Lower half of a removable drone battery that people carry loose in a pocket, so nothing may reach the cell. Datum: middle of the pack's front edge at its underside; x across, y toward the tail, z up, in mm.

- Bay: 28.4 wide, front stop at y −0.1, rails at z −0.2, roof at z 10.7. The pack slides in along y, up to y 59.5.
- Lid: closes the tray at z 9.6, 0.9 thick, joined for good.
- Pouch cell: 25 × 40 × 8, with foam at one end and on top.
- Charger board: 25.2 × 14, middle at y 8.2, underside z 5.6, screws at (±10.2, 12.5). Forward-facing sockets at x −6 (6.4 wide) and x 5.5 (8 wide).
- Craft's catch: a rib at y 49.7 to 51, top at z −5.7. Behind it the craft's floor, outside at z −8.4, is open for a thumb: from y 51.1, where the opening is 11.2 wide less its two corners, rounded at radius 3.5, out through the tail, where it is 18.4 wide. One thumb must free the pack.
- 100,000 a year.

A loose pack needs a closed box, so the tray has 1.0 mm walls and a 0.95 mm floor, and its only openings are the notches that the two sockets fill. Moulded ABS welds well to a lid of the same material. A 1.1 mm cross wall parts cell from board; the leads pass over it.

The latch belongs to the same moulding. A gusseted wall drops from the floor at y 34.5 and carries a tongue 1.8 mm thick. Its hook, 15 mm further back, overlaps the craft's rib by 1.15 mm. Behind the hook a ribbed pad sits in the floor's opening; pushing it up bends the tongue and clears the rib. There are 3.7 mm between tongue and floor for that. The thumb force is still to be tested.

That gap cannot be drawn vertically, so one slide forms it from the side. Two bosses and two rests hold the charger board level at z 5.6.

The part in CadQuery (millimetres):

```python
"""Battery tray. A closed box: its only openings are filled by the two sockets.
The brief's datum lies at (0, -5, 13.4) in this program."""

import math
import cadquery as cq

STOUT = 1.2
DRAFT = math.tan(math.radians(0.6))
PILOT_D = 1.1
BOSS_D = 3.1
PACK_HALF, PACK_Y, PACK_Z, PACK_SEAM = 14.0, (-5.0, 54.3), (13.4, 23.92), 23.0
PACK_WALL, PACK_FLOOR = 1.0, 0.95
CELL_Z = PACK_Z[0] + PACK_FLOOR
DIVIDER_Y = 11.4
LATCH_Y = 29.5
LATCH_Z = 7.9
LATCH_T = 1.8
LATCH_HALVES = (8.0, 6.8, 3.8)
HOOK_Y, HOOK_H, PAD_Y, PAD_Z, PAD_LIP_Z = 44.6, 1.3, (46.3, 54.2), 5.6, 10.2  # the pad's ribs lie 0.2 above the outside of the craft's floor; about 9 N on the pad frees the hook if the tongue's root stands firm, less as the tray's floor gives
PACK_BOARD_Z = 19.0
PACK_SCREWS = [(-10.2, 7.5), (10.2, 7.5)]
SOCKET_X, SOCKET, USB_X = -6.0, (6.4, 5.5, 3.0), 5.5  # BT2.0 power pair; micro-USB B
BOARD_T = 0.8


def both(half):
    """A half outline (x > 0, front to rear) and its mirror image."""
    return [*half, *[(-c[0], *c[1:]) for c in reversed(half)]]


def box_plan(x0, x1, y0, y1, r=0.0):
    return [(x0, y0, r), (x1, y0, r), (x1, y1, r), (x0, y1, r)]


def outline(corners, z=0.0, grow=0.0, plane="XY"):
    """A closed wire through corners (x, y, radius) at height z over the plane, offset outward by grow."""
    if sum(a[0] * b[1] - b[0] * a[1] for a, b in zip(corners, corners[1:] + corners[:1])) < 0:
        corners = corners[::-1]
    points, runs = [cq.Vector(c[0], c[1], 0) for c in corners], []
    for k, p in enumerate(points):
        a, b = (p - points[k - 1]).normalized(), (points[(k + 1) % len(points)] - p).normalized()
        turn = math.atan2(a.cross(b).z, a.dot(b))
        p = p + cq.Vector(a.y + b.y, -a.x - b.x, 0) * (grow / (1 + a.dot(b)))
        r = corners[k][2] if len(corners[k]) > 2 else 0
        r = r and max(r + (grow if turn > 0 else -grow), 0.2)
        t = r * math.tan(abs(turn) / 2)
        runs.append([p - a * t, p + (b - a).normalized() * (r / math.cos(turn / 2) - r), p + b * t] if r else [p])
    start = runs[0][0]
    wire = cq.Workplane(plane).workplane(offset=z).moveTo(start.x, start.y)
    for k, run in enumerate(runs):
        if k > 0:
            wire = wire.lineTo(run[0].x, run[0].y)
        if len(run) == 3:
            wire = wire.threePointArc((run[1].x, run[1].y), (run[2].x, run[2].y))
    return wire.close()


def drafted(corners, z0, z1, grow=0.0, plane="XY", slope=DRAFT):
    """An extrusion that has its size at z0 and narrows by the draft toward z1."""
    ends = [outline(corners, z0, grow, plane), outline(corners, z1, grow - slope * abs(z1 - z0), plane)]
    return cq.Workplane(obj=cq.Solid.makeLoft([end.val() for end in ends], True))


def straight(corners, z0, z1, plane="XY"):
    return outline(corners, z0, plane=plane).extrude(z1 - z0)


def round_post(places, d, z0, z1):
    """Bosses or holes of diameter d at z0, narrowing by the draft toward z1."""
    height = abs(z1 - z0)
    post = cq.Solid.makeCone(
        d / 2, d / 2 - DRAFT * height, height, cq.Vector(0, 0, z0), cq.Vector(0, 0, 1 if z1 > z0 else -1)
    )
    return cq.Workplane("XY").pushPoints(places).eachpoint(lambda loc: post.moved(loc), True)


def pilots(places, mouth, end):
    """Drafted holes for the screws to form their threads in."""
    return round_post(places, PILOT_D + DRAFT * abs(end - mouth), mouth, end)


def tapered(levels):
    """A rib through levels (z, x0, x1, y0, y1)."""
    return cq.Workplane(obj=cq.Solid.makeLoft([outline(box_plan(*plan), z).val() for z, *plan in levels], True))


ALONG_X = "YZ"  # y, z; its heights run toward +x
PACK_PLAN = box_plan(-PACK_HALF, PACK_HALF, *PACK_Y, 1.5)
PAD_PLAN = both([(5.45, PAD_Y[0], 3.3), (9.0, PAD_Y[1], 0.5)])
PACK_MOUTHS = [(SOCKET_X, SOCKET[0] / 2 + 0.25), (USB_X, 4.2)]
SOCKET_Z = PACK_BOARD_Z + BOARD_T


def latch_room():
    """The gap between the pack's floor and its latch, which a slide forms toward +x."""
    top, step, lip, sole = LATCH_Z + LATCH_T, PAD_Y[0] + 2, PAD_Y[1] - STOUT, PAD_Z + STOUT
    profile = [(LATCH_Y, PACK_SEAM, 0), (LATCH_Y, top, 0.8), (step, top, 0), (step, sole, 0), (lip, sole, 0), (lip, PAD_LIP_Z, 0), (60, PAD_LIP_Z, 0), (60, PACK_SEAM, 0)]
    room = drafted(profile, -9.5, 30, -9.5 * DRAFT, plane=ALONG_X, slope=-DRAFT)
    return room.cut(straight(box_plan(-20, 40, 0, 70), PACK_Z[0], 40))


floor, (wall, wide, narrow) = CELL_Z, LATCH_HALVES
tray = drafted(PACK_PLAN, PACK_SEAM, PACK_Z[0])
tray = tray.cut(drafted(PACK_PLAN, PACK_SEAM + 0.1, floor, -PACK_WALL))

# latch: a tongue on a gusseted wall under the floor, with its hook and its ribbed thumb pad
latch = drafted(box_plan(-wall, wall, LATCH_Y - 1.4, LATCH_Y + 0.3), PACK_Z[0] + 0.1, LATCH_Z)
for x in (0.6 - wall, 0, wall - 0.6):
    latch = latch.union(tapered([(PACK_Z[0] + 0.1, x - 0.52, x + 0.52, LATCH_Y - 7, LATCH_Y - 1), (LATCH_Z, x - 0.45, x + 0.45, LATCH_Y - 1.6, LATCH_Y - 1)]))
latch = latch.union(drafted(both([(wide, LATCH_Y), (narrow, PAD_Y[0] + 1)]), PAD_LIP_Z + 0.2, LATCH_Z))
latch = latch.union(straight([(HOOK_Y - 2.8, LATCH_Z + 0.1), (HOOK_Y - 0.5, LATCH_Z - HOOK_H), (HOOK_Y, LATCH_Z - HOOK_H), (HOOK_Y, LATCH_Z + 0.1)], -3.5, 3.5, ALONG_X))
latch = latch.union(drafted(PAD_PLAN, PAD_LIP_Z + 0.2, PAD_Z))
for k in range(4):
    y, half = PAD_Y[0] + 1.7 + 1.5 * k, 3.2 + 0.5 * k
    latch = latch.union(straight([(y - 0.45, PAD_Z + 0.1), (y - 0.2, PAD_Z - 0.4), (y + 0.2, PAD_Z - 0.4), (y + 0.45, PAD_Z + 0.1)], -half, half, ALONG_X))
tray = tray.union(latch.cut(latch_room()))

# the wall between cell and board, which the leads pass over; the board's bosses and rests
tray = tray.union(drafted(box_plan(0.6 - PACK_HALF, PACK_HALF - 0.6, DIVIDER_Y - 1.1, DIVIDER_Y), floor - 0.1, SOCKET_Z + 0.7))
tray = tray.union(round_post(PACK_SCREWS, BOSS_D, floor - 0.1, PACK_BOARD_Z))
tray = tray.cut(pilots(PACK_SCREWS, PACK_BOARD_Z + 0.1, floor + 0.2))
for x, _ in PACK_SCREWS:
    tray = tray.union(drafted(box_plan(x - 0.52, x + 0.52, PACK_Y[0] + 0.6, PACK_Y[0] + 2.6), floor - 0.1, PACK_BOARD_Z))
for x, half in PACK_MOUTHS:
    tray = tray.cut(drafted(box_plan(x - half, x + half, PACK_Y[0] - 1, PACK_Y[0] + 1.2), PACK_SEAM + 0.1, SOCKET_Z - 0.3))

result = tray
```
